- Sealed lower body of a sewer crawler, holding drive and electronics; 100 a year.
- Datum: mid-plane x, mid-wheelbase y (astern positive), ground z.
- Lid: z 126, x ±56, y −208…220. M4 at x ±52, y −189…201 by 65; (±35,−204/216). Dowels Ø4 (52,−91), (−52,103).
- Axles: y ±169.75, z 100. Seal carriers Ø33 at x ±56, four M3 on Ø40 from the top; bearings Ø24×6 from x ±2.
- On floor z 76: drive block, M4 (0,65.75/121.25/131.25), dowels Ø4 (±26,126.25); rails 290×11.8, sunk 3, x ±39, M4 (±29,±45); brackets M4 (±22.5,−135/−107); earth M4 (−21,201); board M3 (±24,−149/−65).
- Board's hot area: 54×17, y −88.5, z 84; a 2.5 mm pad, squeezed to 2, goes under it.
- Cable tray: M3 (±4,−187.75), z 116.
- Tail socket: Ø22, z 100, four M4 on Ø37 at 45°.
- Loads: 500 N on one wheel at x 125; 1,000 N tail pull; 0.4 bar inside.
- Sewage, silt.

The hull must hold gas and keep the two seats of each axle in line. I mill it from one 6061 block: a weldment could leak and warp, and 100 a year hardly repay a casting pattern.

Side walls and floor are 11 mm thick and end walls 12, less where the nose is cut away. The floor's M4 threads are blind and leave 1.3 mm under the drill's point, so no screw opens a leak. The bay's corners have a 6.5 mm radius, which suits its 50 mm depth.

A 16 mm wide rib at each axle line holds the two inner bearings, with a 4 mm shoulder between them. Each wall seat and its rib seat are bored from the same side.

The lid's cord groove, 2.7 × 1.5 mm, runs inside all screws. A pedestal rises 6 mm from the floor to take the board's heat. The nose's lower edge slopes at 30 degrees to ride over silt. The nose also has a recess 52 mm wide and 6 deep.

The part in CadQuery (millimetres):

```python
"""Hull."""

import math
import cadquery as cq

UP = (0, 0, 1)
LEFT = (1, 0, 0)
ASTERN = (0, 1, 0)
SIDES = (1, -1)
PITCH = {2: 0.4, 3: 0.5, 4: 0.7, 5: 0.8, 6: 1, 8: 1.25}
RIB_SEAT = 23.98
WHEEL_R, WHEELBASE = 100, 339.5  # leaves a chain of 100 links 1 of slack for its shoe
AXLE_Z, REAR_Y, FRONT_Y = WHEEL_R, WHEELBASE / 2, -WHEELBASE / 2
HALF = 56
NOSE_Y = -208
CORNER = 10
SEAM_Z = 126
TAIL_Y = 220
BELLY_Z = 65
RECESS_W, RECESS_DEEP, RECESS_Z, CHIN_Z = 52, 6, 92, 79
BAY_HALF, END_WALL, FLOOR_Z, BAY_R = 45, 12, 76, 6.5
RIB_HALF, RIB_REACH = 8, 16  # centre ribs for the inner bearings
CORD_OUT, GROOVE_W, GROOVE_DEEP = 2.5, 2.7, 1.5  # groove for a 2 mm O-ring cord
SCREW_IN = 4
SCREW_PITCH = 65
LID_SCREWS = [(s * (HALF - SCREW_IN), NOSE_Y + 19 + k * SCREW_PITCH) for s in SIDES for k in range(7)] + [(s * 35, y) for s in SIDES for y in (NOSE_Y + SCREW_IN, TAIL_Y - SCREW_IN)]
LID_DOWELS = [(HALF - SCREW_IN, -91), (SCREW_IN - HALF, 103)]
AXLE_FROM = 2
CHAIN_X = 39
PORT_D = 33
SEAL_PCD = 40
PINION_BACK = 32
BLOCK_WALL = 35
CLUTCH_L = 32
PLATE_T = 8
BLOCK_Y = REAR_Y - PINION_BACK - 1  # the block's rear face
CLUTCH_Y = BLOCK_Y - BLOCK_WALL
PLATE_Y = CLUTCH_Y - CLUTCH_L
MOTOR_Y = PLATE_Y - PLATE_T
BLOCK_SCREWS = (-5.5, -15.5)
BLOCK_DOWELS = [(s * 26, -10.5) for s in SIDES]
RAIL_L = 290
RAIL_W = 11.8
RAIL_T = 3
TROUGH_L, TROUGH_W = RAIL_L + 1, RAIL_W + 0.2  # acetal grows more than the hull when it is warm
RAIL_SCREW_X = 29
RAIL_SCREW_PITCH = 90
FOOT_SCREW_X = 22.5
FOOT_Y = -121
FOOT_PITCH = 28
TAIL_BORE = 22
TAIL_PCD = 37
EARTH = (-21, 201)
DRIVE_Y = -107
DRIVE_HOLES = [(s * 24, t * 42) for s in SIDES for t in SIDES]
SINK = (54, 17)
SINK_Y = DRIVE_Y + 18.5
SINK_H = 6
TRAY_SCREWS = [(s * 4, -34) for s in SIDES]


def sin(degrees):
    return math.sin(math.radians(degrees))


def cos(degrees):
    return math.cos(math.radians(degrees))


def circle_of(pcd, start=0, count=4):
    """Points on a bolt circle."""
    return [(pcd / 2 * cos(start + 360 * k / count), pcd / 2 * sin(start + 360 * k / count)) for k in range(count)]


def at(point, z=UP):
    """A workplane whose z axis points along z."""
    return cq.Workplane(cq.Plane(point, ASTERN if abs(z[0]) > 0.9 else LEFT, z))


def drill_depth(d, depth):
    """How deep the tap drill goes under a blind thread."""
    return round(depth + 1.5 * PITCH[d] + 0.1, 1)


def tapped(body, place, points, d, depth):
    """A blind tapped hole at each of the points."""
    return (
        body.copyWorkplane(place)
        .pushPoints(points)
        .hole(d, depth)
        .copyWorkplane(place)
        .pushPoints(points)
        .hole(round(d - PITCH[d], 1), drill_depth(d, depth))
    )


def rounded_block(width, length, r, y, z, height):
    """A block on the centre line with rounded upright edges."""
    return at((0, y, z)).rect(width, length).extrude(height).edges("|Z").fillet(r)


def bay(z, height, grown=0):
    return rounded_block(
        2 * (BAY_HALF + grown),
        TAIL_Y - NOSE_Y - 2 * (END_WALL - grown),
        BAY_R + grown,
        (NOSE_Y + TAIL_Y) / 2,
        z,
        height,
    )


def port(body, x, y, z, side, wall):
    """The seat of a seal carrier in a side wall, with its four screws."""
    place = at((side * x, y, z), (side, 0, 0))
    body = body.copyWorkplane(place).pushPoints([(0, 0)]).cskHole(PORT_D, PORT_D + 1, 90, wall)
    return tapped(body, place, circle_of(SEAL_PCD), 3, 7)


BLOCK_BOLTS = [(0, BLOCK_Y + y) for y in BLOCK_SCREWS] + [(0, MOTOR_Y + PLATE_T / 2)]
BLOCK_PINS = [(x, BLOCK_Y + y) for x, y in BLOCK_DOWELS]
FOOT_SCREWS = [(s * FOOT_SCREW_X, FOOT_Y + t * FOOT_PITCH / 2) for s in SIDES for t in SIDES]
RAIL_SCREWS = [(s * RAIL_SCREW_X, t * RAIL_SCREW_PITCH / 2) for s in SIDES for t in SIDES]
DRIVE_POSTS = [(x, DRIVE_Y + y) for x, y in DRIVE_HOLES]
TRAY_Y, TRAY_Z = FRONT_Y + RIB_REACH, AXLE_Z + RIB_REACH
CHIN_RUN = (CHIN_Z - BELLY_Z) / math.tan(math.radians(30))

hull = (
    at((0, (NOSE_Y + TAIL_Y) / 2, BELLY_Z))
    .rect(2 * HALF, TAIL_Y - NOSE_Y)
    .extrude(SEAM_Z - BELLY_Z)
    .edges("|Z")
    .chamfer(CORNER)
)

# the chin rides over silt
chin = (
    cq.Workplane("YZ")
    .polyline([(NOSE_Y, CHIN_Z), (NOSE_Y, BELLY_Z), (NOSE_Y + CHIN_RUN, BELLY_Z)])
    .close()
    .extrude(HALF, both=True)
)
hull = hull.cut(chin)
hull = hull.cut(rounded_block(RECESS_W, 2 * RECESS_DEEP, 4.5, NOSE_Y, RECESS_Z, SEAM_Z - RECESS_Z))
hull = hull.cut(bay(AXLE_Z + RIB_REACH, SEAM_Z - AXLE_Z - RIB_REACH))

rear_rib = at((0, REAR_Y, FLOOR_Z)).rect(2 * RIB_HALF, 2 * RIB_REACH).extrude(SEAM_Z - FLOOR_Z)
front_rib = at((0, FRONT_Y - RIB_REACH, FLOOR_Z)).rect(2 * RIB_HALF, 4 * RIB_REACH).extrude(SEAM_Z - FLOOR_Z)
floor = (
    bay(FLOOR_Z, SEAM_Z - FLOOR_Z)
    .cut(rear_rib)
    .cut(front_rib)
    .edges("|Z")
    .edges(
        cq.selectors.BoxSelector(
            (-2 * RIB_HALF, NOSE_Y + END_WALL - 1, FLOOR_Z),
            (2 * RIB_HALF, NOSE_Y + END_WALL + 1, SEAM_Z),
        )
    )
    .fillet(BAY_R)
)
hull = hull.cut(floor)
hull = hull.union(rounded_block(*SINK, 2, SINK_Y, FLOOR_Z, SINK_H))

groove = bay(SEAM_Z, -GROOVE_DEEP, CORD_OUT + GROOVE_W / 2).cut(bay(SEAM_Z, -GROOVE_DEEP, CORD_OUT - GROOVE_W / 2))
hull = hull.cut(groove)

for side in SIDES:
    hull = hull.cut(at((side * CHAIN_X, 0, FLOOR_Z)).slot2D(TROUGH_L, TROUGH_W, 90).extrude(-RAIL_T))
    for y in (REAR_Y, FRONT_Y):
        hull = port(hull, HALF, y, AXLE_Z, side, HALF - RIB_HALF)
        seat = at((side * RIB_HALF, y, AXLE_Z), (side, 0, 0))
        hull = (
            hull.copyWorkplane(seat)
            .pushPoints([(0, 0)])
            .cskHole(RIB_SEAT, RIB_SEAT + 0.8, 90, RIB_HALF - AXLE_FROM)
            .copyWorkplane(seat)
            .pushPoints([(0, 0)])
            .hole(20, RIB_HALF)
        )

seam_plane = at((0, 0, SEAM_Z))
floor_plane = at((0, 0, FLOOR_Z))
hull = tapped(hull, seam_plane, LID_SCREWS, 4, 10)
hull = hull.copyWorkplane(seam_plane).pushPoints(LID_DOWELS).hole(4, 6)
hull = hull.copyWorkplane(floor_plane).pushPoints(BLOCK_PINS).hole(4, 6)
hull = tapped(hull, floor_plane, BLOCK_BOLTS + RAIL_SCREWS + FOOT_SCREWS + [EARTH], 4, 7.5)
hull = tapped(hull, floor_plane, DRIVE_POSTS, 3, 7)
hull = tapped(hull, at((0, TRAY_Y, TRAY_Z)), TRAY_SCREWS, 3, 7)

tail = at((0, TAIL_Y, AXLE_Z), ASTERN)
hull = hull.copyWorkplane(tail).pushPoints([(0, 0)]).cskHole(TAIL_BORE, TAIL_BORE + 1.2, 90, END_WALL)
hull = tapped(hull, tail, circle_of(TAIL_PCD, 45), 4, 8)

result = hull
```
